A robot's upper arm is a tube that plugs into the shoulder casting. This piece joins the two. 150 a year.

Depths are from the socket's mouth, in mm.
- Socket: 180 bore, 18 deep, outside 208. A greased O-ring, 1.5 thick, lies in its floor's corner.
- Twelve M10 screws with 90° cone points come in radially, 10 deep, the first 15° from the keyway. Together they can press the joint home with about 53 kN.
- The keyway, 4.1 wide and cut 4 into the socket's wall, runs from the mouth to 11 deep and fixes the angle.
- Arm tube: aluminium, 130 outside, 124 inside, starting 27 outside the mouth. Two 6 mm dowels through its wall, 20 from its end, lie in line with the keyway and opposite.
- A cable harness 16 wide runs through.
- Bending: 1,150 N m.
- IP54 at the joint.

Bending decides the two joints. In the tube it pulls with 1,150,000 / (π × 62²) = 95 N per mm of circumference. A plug 45 mm long spreads that over the adhesive at 2.1 MPa. Its diameter is 123.7 mm, which leaves 0.15 mm for the bond.

In the socket, a 179.94 mm spigot has twelve conical seats 9.7 mm below the flange, 0.3 mm nearer the mouth than the screws. Each point therefore bears on the far flank and draws the 196 mm flange onto the socket's face. A ring pressed with 53 kN opens only at about 2,500 N m.

The spigot's shoulder stops 1.2 mm above the floor and squeezes the O-ring by 20%. A narrower nose passes inside the ring, so no edge can pinch it. A hole takes the key pin.

Inside, the bore flares toward the socket and saves weight. All diameters are round, so it is turned from hollow 6061 bar, then drilled in a jig.

The model, in build123d:

```python
"""Shoulder tube end."""

import math
from functools import cache
from build123d import *

class Sizes:
    """A list of named sizes."""

    def __init__(self, **sizes):
        self.__dict__.update(sizes)


SOCKET_PLAY = 0.06
LEAD_IN = 0.5
BOARD_T = 1.6
SPACER = 6
BEARING_W = 7
SEAL_W = 5
SHIELD_WEB = 2
BELL_END = 12
CARRIER = Sizes(plate=6, leg=10.5, inset=6, screws=18, screw=3, dowel=(3, 10), slot=4, corner=6)
O_RING_ROOM = (1.2, 2.2)
FLOOR_GAP = 0.5
POINT = Sizes(flat=0.25, sunk=0.35, draw=0.3)  # ISO 4027: a cone point's tip and its depth in the spigot, in diameters; its seat lies `draw` nearer the socket's mouth
SOCKET_KEY = Sizes(d=4, length=6, proud=2, ahead=2, play=0.1)  # a pin in the spigot, `ahead` of the screws, that runs in the socket's keyway
GEAR_EFFICIENCY = 0.6
BUS_CABLE = 4.5


class JointSize(Sizes):
    """One size of joint. z runs from the neck's end to the cap, and the branch points along +x."""

    def __init__(self, **sizes):
        super().__init__(**sizes)
        self.seat = self.face + self.gear.proud
        self.back = self.seat + self.gear.depth
        self.shield = self.back + SEAL_W + SHIELD_WEB + BEARING_W
        self.stack = self.shield + self.motor.overhang + 2.5
        self.roof = self.stack + self.motor.stack + self.motor.overhang + 5
        self.deck = self.roof + BELL_END
        self.floor = self.seat + 3 * self.gear.screw + 3
        self.bell = self.motor.od / 2 + 7
        self.reader = self.deck + self.headroom
        self.shaft_end = self.reader - 6
        self.carrier = self.reader + BOARD_T  # the underside of its plate
        self.board = self.carrier + CARRIER.plate + SPACER
        self.nose = self.back - 1 - self.gear.teeth
        self.tip = self.nose - self.clip.t - self.tube_seal[1] - 1
        self.keys = (self.nose + self.gear.teeth / 2, self.deck + 9)  # under the wave generator and under the brake's hub
        self.lead = self.wire - 1  # the motor's leads have thinner insulation than the supply's cores
        self.bus = min(self.wire, BUS_CABLE)
        self.peak_amps = round(self.motor.amps * self.gear.peak / (self.motor.torque * self.gear.ratio * GEAR_EFFICIENCY))


LARGE = JointSize(
    name="Large", neck=106, hood=109, bulge=22, step=42, ledge=10, slant=0, rim=238, wall=7, boss_high=16,
    axis=125, reach=125, branch=104, blend=8,
    cap=Sizes(high=22, edge=6, screw=4, length=25, inset=8.5, boss=6, ribs=7, pitch=12, groove=6, first=5),
    socket=Sizes(d=180, deep=18, rim=10, screw=10, length=16, count=12, back=10, pilot=3),
    gear=Sizes(size=45, ratio=160, rated=523, peak=1147, tilt=1127, od=195, flange=16, circle=180, count=18, screw=6, length=30, body=160, depth=44, proud=32,
               output=134, out_circle=100, out_count=12, out_screw=8, out_length=25, teeth=19, roller=8, grams=(5000, 80, 2900, 330, 1050)),
    motor=Sizes(od=115, stack=50, overhang=6.5, rim=2.8, gap_d=87, bore=72, slots=24, torque=8.2, amps=60, grams=(1097, 370, 683)),
    brake=Sizes(od=100, high=24, circle=90, screw=4, length=30, torque=8, grams=(820, 90)),
    bearing=(50, 65), bearing_grams=(22, 28), shield_fit=0.09, shaft_bore=36, tube=(32, 27), tube_seal=(42, 4), face=9, web=14, seal=(200, 7),
    key=Sizes(w=4, length=10, sunk=2.5, hub=1.8), clip=Sizes(groove=45.5, t=1.75, wide=5), tube_bearing=(30, 37), headroom=40,
    notch=Sizes(x=39, y=24, wide=20), land=Sizes(at=(-4, 39), size=(50, 36)), wire=6.5, speed=120,
    plug=Sizes(amps=70, spread=7, pitch=8, reach=17, clamp=8, pin=4, grams=(3, 15)),
    pcb=Sizes(r=84, flat=62, tail=14, hole=28, pillars=(50, 180, 240), hub=26, lay=0, edge=44, drop=71, motor=(36, 23), thermistor=42))
MEDIUM = JointSize(
    name="Medium", neck=82, hood=85, bulge=16, step=100, ledge=16, slant=36, rim=212, wall=6, boss_high=16,
    axis=115, reach=100, branch=77, blend=8,
    cap=Sizes(high=38, edge=8, screw=4, length=40, inset=8.5, boss=6, ribs=7, pitch=9.5, groove=5, first=1),
    socket=Sizes(d=135, deep=16, rim=9, screw=8, length=12, count=8, back=8, pilot=2.5),
    gear=Sizes(size=32, ratio=160, rated=178, peak=484, tilt=580, od=147, flange=11, circle=132, count=12, screw=5, length=20, body=115, depth=32.5, proud=25,
               output=97, out_circle=72, out_count=12, out_screw=5, out_length=20, teeth=14, roller=6, grams=(1980, 34, 1150, 150, 360)),
    motor=Sizes(od=100, stack=25, overhang=6, rim=2.5, gap_d=75, bore=62, slots=24, torque=3.9, amps=29, grams=(424, 290, 270)),
    brake=Sizes(od=80, high=24, circle=71, screw=3, length=30, torque=4, grams=(520, 55)),
    bearing=(40, 52), bearing_grams=(14, 19), shield_fit=0.07, shaft_bore=28, tube=(22, 17), tube_seal=(30, 4), face=8, web=12, seal=(150, 7),
    key=LARGE.key, clip=Sizes(groove=36, t=1.75, wide=4.2), tube_bearing=(20, 27), headroom=40,
    notch=Sizes(x=32, y=17, wide=16), land=Sizes(at=(-6, 33), size=(38, 30)), wire=5, speed=120,
    plug=Sizes(amps=40, spread=5.25, pitch=6, reach=13, clamp=8, pin=2.8, grams=(2.5, 8)),
    pcb=Sizes(r=66, flat=52, tail=10, hole=22, pillars=(50, 180, 300), hub=21, lay=180, edge=44, drop=63, motor=(37, 15), thermistor=32))
KNUCKLE = Sizes(neck=MEDIUM.neck, hood=MEDIUM.hood, bulge=MEDIUM.bulge, step=32, ledge=8, slant=0, rim=196, wall=MEDIUM.wall, boss_high=MEDIUM.boss_high,
                axis=95, reach=104, branch=MEDIUM.branch, blend=8, cap=MEDIUM.cap, socket=MEDIUM.socket, floor=MEDIUM.socket.deep + 8)
UPPER_ARM = 950
UPPER_TUBE, FOREARM_TUBE = Sizes(d=130, wall=3), Sizes(d=96, wall=3)
SHOULDER_END = Sizes(socket=LARGE.socket, tube=UPPER_TUBE, flange=196, thick=7, cone=20, lap=45)
KNUCKLE_END = Sizes(socket=MEDIUM.socket, tube=UPPER_TUBE, flange=150, thick=6, cone=10, lap=45)
UPPER_TUBE.length = UPPER_ARM - LARGE.reach - KNUCKLE.reach - sum(e.thick + e.cone for e in (SHOULDER_END, KNUCKLE_END))
LINK_DOWEL = Sizes(d=6, length=8, back=20, sunk=0.3)  # a pair at each end of a tube sets its two axes parallel
DOWN = (Align.CENTER, Align.CENTER, Align.MAX)


def broken(points):
    """A closed outline; a third number at a point is the chamfer there."""
    out = []
    for k, p in enumerate(points):
        for q in (points[k - 1], points[(k + 1) % len(points)])[:2 if len(p) > 2 else 1]:
            share = p[2] / math.dist(p[:2], q[:2]) if len(p) > 2 else 0
            out.append((p[0] + (q[0] - p[0]) * share, p[1] + (q[1] - p[1]) * share))
    return out


def half_section(points):
    """The (r, z) outline of a round piece, as a sketch to revolve."""
    with BuildSketch(Plane.XZ) as sketch:
        Polygon(*broken(points), align=None)
    return sketch.sketch


def round_socket(s, r, z):
    """Where a socket's screws stand: on radius r at height z, each looking outward."""
    return [Rot(0, 0, 360 * (k + 0.5) / s.count) * Pos(r, 0, z) * Rot(0, 90, 0) for k in range(s.count)]


def cone_seat(s):
    """Diameter of a cone point's seat at the spigot's face, and depth of its pilot hole."""
    return (POINT.flat + 2 * POINT.sunk) * s.screw + 2 * POINT.draw, POINT.sunk * s.screw + 1


def cone_seats(s, z):
    """Where the seats lie on a spigot whose screws stand at height z."""
    return round_socket(s, s.d / 2, z + POINT.draw)


def spigot_key(s, z):
    return Pos(s.d / 2, 0, z + SOCKET_KEY.ahead) * Rot(0, 90, 0)


def spigot_holes(s, z):
    """The seats of the cone points and the key pin's hole, all blind."""
    (wide, deep), core, k = cone_seat(s), s.pilot / 2, SOCKET_KEY
    with BuildPart() as seat:
        revolve(half_section([(0, 0), (wide / 2, 0), (core, core - wide / 2), (core, -deep), (0, -deep - 0.6 * core)]), Axis.Z)
    with BuildPart() as holes:
        with Locations(*cone_seats(s, z)):
            add(seat.part)
        with Locations(spigot_key(s, z)):
            Cylinder(k.d / 2, k.length - k.proud, align=DOWN)
    return holes.part


def tube_end_outline(e):
    """z = 0 is the socket's mouth; the spigot lies below, the tube above.

    The spigot's nose passes inside the greased O-ring, and the shoulder behind it presses the ring on the socket's floor.
    """
    s, t = e.socket, e.tube
    r, seat, top = (s.d - SOCKET_PLAY) / 2, t.d / 2 - t.wall - 0.15, e.thick + e.cone
    wide, narrow = r - s.rim, min(seat - 4, r - s.rim)
    flare = [(narrow, top - 2), (wide, -2)] if wide > narrow else []
    end, shoulder, inside_ring = FLOOR_GAP - s.deep, O_RING_ROOM[0] - s.deep, s.d / 2 - O_RING_ROOM[1]
    return [(wide, end, LEAD_IN), (inside_ring, end, 0.3), (inside_ring, shoulder), (r, shoulder, 0.3), (r, 0), (e.flange / 2, 0, LEAD_IN), (e.flange / 2, e.thick),
            (t.d / 2, top), (seat, top), (seat, top + e.lap, 1), (narrow, top + e.lap, LEAD_IN), *flare]


def link_dowels(t, z):
    """Two opposite places on a link's tube, each looking outward."""
    return [Rot(0, 0, angle) * Pos(t.d / 2, 0, z) * Rot(0, 90, 0) for angle in (0, 180)]


def tube_end_dowels(e):
    return link_dowels(e.tube, e.thick + e.cone + LINK_DOWEL.back)


@cache
def make_tube_end(e):
    s = e.socket
    with BuildPart() as end:
        revolve(half_section(tube_end_outline(e)), Axis.Z)
        add(spigot_holes(s, -s.back), mode=Mode.SUBTRACT)
        with Locations(*tube_end_dowels(e)):
            Cylinder(LINK_DOWEL.d / 2, e.tube.d / 4, align=DOWN, mode=Mode.SUBTRACT)
    return end.part


result = make_tube_end(SHOULDER_END)
```
